Four of these pull the two end covers of a generator onto its aluminium housing, above the shaft.
- Distance from the washer under the head to the face of the nut: 170 mm.
- The nut is a plain M6, 5.2 mm high, on a spring washer.
- On the way the bolt passes 6.6 mm holes in the covers and a 7.6 × 10 mm passage in the housing.
- The head sits on a 12 mm washer in a 13 mm recess, 4 mm deep, and must be held from the front while the nut is turned.
- Clamping force 3.7 kN when cold. The aluminium outgrows the steel, and at running heat this about doubles.
- Outdoors, in rain.
- 6,000 a year.

The hot clamping force decides the steel: 7.4 kN on an M6 thread's 20.1 mm² is about 370 MPa, a job for a boron bolt steel such as 23MnB4. Heading the wire and rolling the thread wastes nothing, and zinc plating keeps off the rain.

The shank is 179 mm long under the head. Grip and nut take 175 mm, so about 4 mm of thread shows. Only the last 24 mm is threaded; the rest stays a plain 6 mm and slides through the long passage without catching.

The head is 10 mm across, inside the recess with room to spare, and only 4 mm high. On its 1.6 mm washer it stands 1.6 mm out of the cover. A 4 mm hexagon socket, 3 mm deep, takes a key from the front, where the recess leaves no space for a spanner. The head's side has a straight knurl.

The model, in build123d:

```python
"""Cover bolt."""

from build123d import *

BOLT_D = 6
HEAD_D = 10
LOW_HEAD = (4, 4, 3)  # DIN 7984, sunk in the front cover
KNURLS, KNURL_W, KNURL_START = 30, 0.14, 1.5
COVER_BOLT_L = 179


def profile(*corners, plane=Plane.XZ):
    """A closed outline through (u, v) or (u, v, corner radius)."""
    with BuildSketch(plane) as outline:
        Polygon(*[corner[:2] for corner in corners], align=None)
        for u, v, *radius in corners:
            if radius:
                fillet(outline.vertices().sort_by_distance((u, v, 0))[0], radius[0])
    return outline.sketch


def cap_screw(length, head_h, socket, socket_depth):
    """Its head bears on z = 0."""
    shank, head, edge = BOLT_D / 2, HEAD_D / 2, BOLT_D / 10
    with BuildPart() as bolt:
        revolve(profile((0, -length), (shank - edge, -length), (shank, edge - length), (shank, 0), (head, 0),
                        (head, head_h - edge), (head - edge, head_h), (0, head_h)), Axis.Z)
        with BuildSketch(Plane.XY.offset(head_h)):
            RegularPolygon(socket / 2, 6, major_radius=False)
        extrude(amount=-socket_depth, mode=Mode.SUBTRACT)
        with BuildSketch(Plane.XY.offset(head_h)):  # straight knurl
            with PolarLocations(head, KNURLS, 180 / KNURLS):
                Rectangle(KNURL_W, KNURL_W, rotation=45)
        extrude(amount=KNURL_START - head_h, mode=Mode.SUBTRACT)
    return bolt.part


result = cap_screw(COVER_BOLT_L, *LOW_HEAD)
```
